- Carries the turn servo of a placement head above the frame and leaves its coupling within reach. 800 a year.
- Datum: the frame's flange face, on the drive axis; y up, h toward the front.
- Flange: 21 mm pilot bore, four M3 threads at (±12, ±6).
- At y 73 sits the servo's adapter, 38 mm square: a 20 mm pilot 2 mm long, and M3 clearance holes at (±15.5, ±15.5).
- A 10 mm tube turns on the axis. A 14 mm coupling begins at y 60.5; its lower set screw, at y 63, is tightened from the front.
- A 4.5 mm cable must be tied on near y 37, at the front.
- A cover plate on the flange limits the front to h 19.5.
- Load: about 0.15 kg near y 87, shaken at 3 g; 0.11 N m of torque.

At 3 g the servo pulls with only 4.4 N, so access shapes this part more than strength does.

From the side it is a frame round one large window, the same across its width. I extrude that section in 6063-T6 and cut 38 mm slices. Milling then opens the front 31 mm wide, which leaves two slim bars, 3.5 × 4 mm. Through the opening go the foot's screws and the key for the coupling, and one bar takes the cable tie. The back stays a solid floor 8 mm thick, with a gutter 17 mm wide and 5 mm deep.

The foot is 5 mm thick, with a 2 mm spigot for the pilot and a 14 mm hole for the tube. The upper end is 7 mm thick, so that the M3 threads for the adapter stay blind. Four 4 mm holes in it line up with the foot's screws and pass a long hex key.

The part in CadQuery (millimetres):

```python
"""Servo cage."""

from math import radians, tan
import cadquery as cq

WIDTH = 38
HALF = WIDTH / 2
PLAY = 0.03  # of pilots and slip fits, taken off the pilot or added to the bore
LEAD_IN = 0.3
CLEAR_M3 = 3.4
CORE = {2.5: 2.05, 3: 2.5, 4: 3.3, 5: 4.2}
END_TAP = (4.8, 5.7)
WALL = 3.5
CAGE_PILOT_D = 21
CAGE_L, CAGE_FOOT_T, CAGE_END_T = 73, 5, 7
CAGE_FLOOR, CAGE_BAR = 8, 4
CAGE_R, CAGE_SLOT_R, GUTTER_W, GUTTER_DEPTH = 3, 4.5, 17, 5
CAGE_HOLES = [(s * 12, t * 6) for s in (-1, 1) for t in (-1, 1)]
CAGE_BORE, PILOT_H, KEY_HOLE_D = 14, 2, 4
ADAPTER_PILOT_D = 20
ADAPTER_HOLES = [(s * 15.5, t * 15.5) for s in (-1, 1) for t in (-1, 1)]


def slope(angle):
    return tan(radians(angle))


def turned(profile):
    """A body of revolution about y through (diameter, y)."""
    return (
        cq.Workplane("XY")
        .polyline([(d / 2, y) for d, y in profile])
        .close()
        .revolve(360, (0, 0, 0), (0, 1, 0))
    )


def tapped(d, thread, depth):
    """A blind tapped hole down from y = 0."""
    return turned([(0, 0), (d, 0), (d, -thread), (CORE[d], -thread), (CORE[d], -depth), (0, -depth - CORE[d] / 2 / slope(59))])


def bore(d, depth, lead=LEAD_IN):
    """A flat-bottomed seat down from y = 0, with its lead-in."""
    return turned([(0, 0), (d + 2 * lead, 0), (d, -lead), (d, -depth), (0, -depth)])


y0, y1 = CAGE_FOOT_T, CAGE_L - CAGE_END_T
z0, z1 = CAGE_FLOOR - HALF, HALF - CAGE_BAR
pilot = CAGE_PILOT_D - PLAY

body = cq.Workplane("XZ").rect(WIDTH, WIDTH).extrude(-y1)
end = (
    cq.Workplane("XZ", origin=(0, y1, 0))
    .rect(WIDTH, WIDTH)
    .extrude(-CAGE_END_T)
    .edges("|Y")
    .fillet(CAGE_R)
)
spigot = cq.Workplane("XZ").circle(pilot / 2).extrude(PILOT_H).faces("<Y").chamfer(LEAD_IN)

window = (
    cq.Workplane("YZ")
    .center((y0 + y1) / 2, (z0 + z1) / 2)
    .rect(y1 - y0, z1 - z0)
    .extrude(HALF, both=True)
    .edges("|X")
    .fillet(2)
)
slot = (
    cq.Workplane("XY")
    .center(0, (y0 + y1) / 2)
    .rect(WIDTH - 2 * WALL, y1 - y0)
    .extrude(HALF)
    .edges("|Z")
    .fillet(CAGE_SLOT_R)
)
gutter = (
    cq.Workplane("XY")
    .center(0, (y0 + y1) / 2)
    .rect(GUTTER_W, y1 - y0)
    .extrude(CAGE_FLOOR - HALF - GUTTER_DEPTH)
    .edges("|Z")
    .fillet(CAGE_SLOT_R)
)
cage = body.union(end).union(spigot).cut(window).cut(slot).cut(gutter)

foot_holes = (
    cq.Workplane("XZ", origin=(0, -PILOT_H, 0))
    .pushPoints(CAGE_HOLES)
    .circle(CLEAR_M3 / 2)
    .extrude(-(PILOT_H + y0))
)
foot_bore = cq.Workplane("XZ", origin=(0, -PILOT_H, 0)).circle(CAGE_BORE / 2).extrude(-(PILOT_H + y0))
cage = cage.cut(foot_bore).cut(foot_holes)

key_holes = (
    cq.Workplane("XZ", origin=(0, CAGE_L, 0))
    .pushPoints(CAGE_HOLES)
    .circle(KEY_HOLE_D / 2)
    .extrude(CAGE_END_T)
)
cage = cage.cut(bore(ADAPTER_PILOT_D, CAGE_END_T).translate((0, CAGE_L, 0))).cut(key_holes)
for x, z in ADAPTER_HOLES:
    cage = cage.cut(tapped(3, *END_TAP).translate((x, CAGE_L, z)))

result = cage
```
